Two of these carry a massage table's face rest from the end of the bed. They plug into the bed, so the rest can be taken off.

Distances run from the rest's hinge axis toward the bed. On the hinge side, the rod ends in a 30 mm aluminium barrel, in a cross hole 16 mm wide whose straight part stops 6 mm from the axis. On the bed side it enters a 16.5 mm hole in an aluminium block that reaches from 53 to 113 mm. There an M6 screw, at 64 mm, presses it against the top of the hole.

The head's 80 N can act 293 mm beyond the axis, on the side away from the bed, and the two rods share it. They are handled and wiped often. Make 200 a year.

Bending over the clamping screw sets the section. The load acts 293 + 64 = 357 mm away, so each rod sees 80 × 0.357 / 2 = 14.3 N m. A solid 16 mm bar then works at 36 MPa. That is low enough for 6061 next to a weld, where it loses much of its strength.

The material follows from the barrel: aluminium welds to aluminium, and both are anodised together afterwards.

At 105 mm long, the rod fills its pocket in the barrel and reaches 58 mm into the 60 mm block. That long hold keeps the rest from rocking in the 0.5 mm of play. The surface stays plain. The clamping screw then needs no flat to be lined up, and the rod slides in freely.

Both ends have a 1 mm chamfer, which helps to find the hole when the rest is plugged in. The rod is simply turned from bar.

The part in build123d (millimetres):

```python
"""Cradle rod. z = 0 is its end in the barrel, 6 mm from the hinge axis, and z runs toward the bed."""

from build123d import *

LEAD_IN = 0.4
ROD_D = 16
ROD_L = 105


def drill(holes):
    """Cuts the holes, with their drill points, from the part being built."""
    cutters = []
    for h in holes:
        r = h.d / 2
        mouth = [(r, -0.5)]
        if h.thread:
            entry = [(h.sink / 2 + 0.5, -0.5), (h.thread / 2, (h.sink - h.thread) / 2)] if h.sink else [(h.thread / 2, -0.5)]
            mouth = [*entry, (h.thread / 2, h.thread_depth), (r, h.thread_depth)]
        elif h.counter:
            mouth = [(h.counter[0] / 2, -0.5), (h.counter[0] / 2, h.counter[1]), (r, h.counter[1] + (h.sink and h.sink / 2 - r))]
        elif h.sink:
            mouth = [(h.sink / 2 + 0.5, -0.5), (r, h.sink / 2 - r)]
        rim = Wire.make_polygon([(x, 0, z) for x, z in [(0, -0.5), *mouth, (r, h.depth), (0, h.depth + 0.6 * r)]])
        cutters.append(Plane(h.at, z_dir=h.along) * Solid.revolve(Face(rim), 360, Axis.Z))
    add(cutters, mode=Mode.SUBTRACT)


def stepped(start, outside, inside=(), edge=LEAD_IN):
    """Half section of a turned piece from z = start upward; outside and inside are steps (diameter, up to z). Outer corners get a lead-in."""
    def side(steps):
        lows = [start] + [z for _, z in steps]
        return [Vector(d / 2, z) for (d, high), low in zip(steps, lows) for z in (low, high)]
    ring = side(outside) + side(inside or [(0, outside[-1][1])])[::-1]
    points = []
    for a, b, c in zip(ring[-1:] + ring[:-1], ring, ring[1:] + ring[:1]):
        cut = edge if min((a - b).length, (c - b).length) > 2.2 * edge else 0
        points += [b + (a - b).normalized() * cut, b + (c - b).normalized() * cut] if cut and b.X and (b - a).cross(c - b).Z > 0 else [b]
    with BuildSketch(Plane.XZ) as section:
        Polygon(*[(p.X, p.Y) for p in points], align=None)
    return section.sketch


start = 0
outside = [(ROD_D, ROD_L)]
inside = ()
holes = ()
edge = 1

with BuildPart() as piece:
    revolve(stepped(start, outside, inside, edge))
    if holes:
        drill(holes)

result = piece.part
```
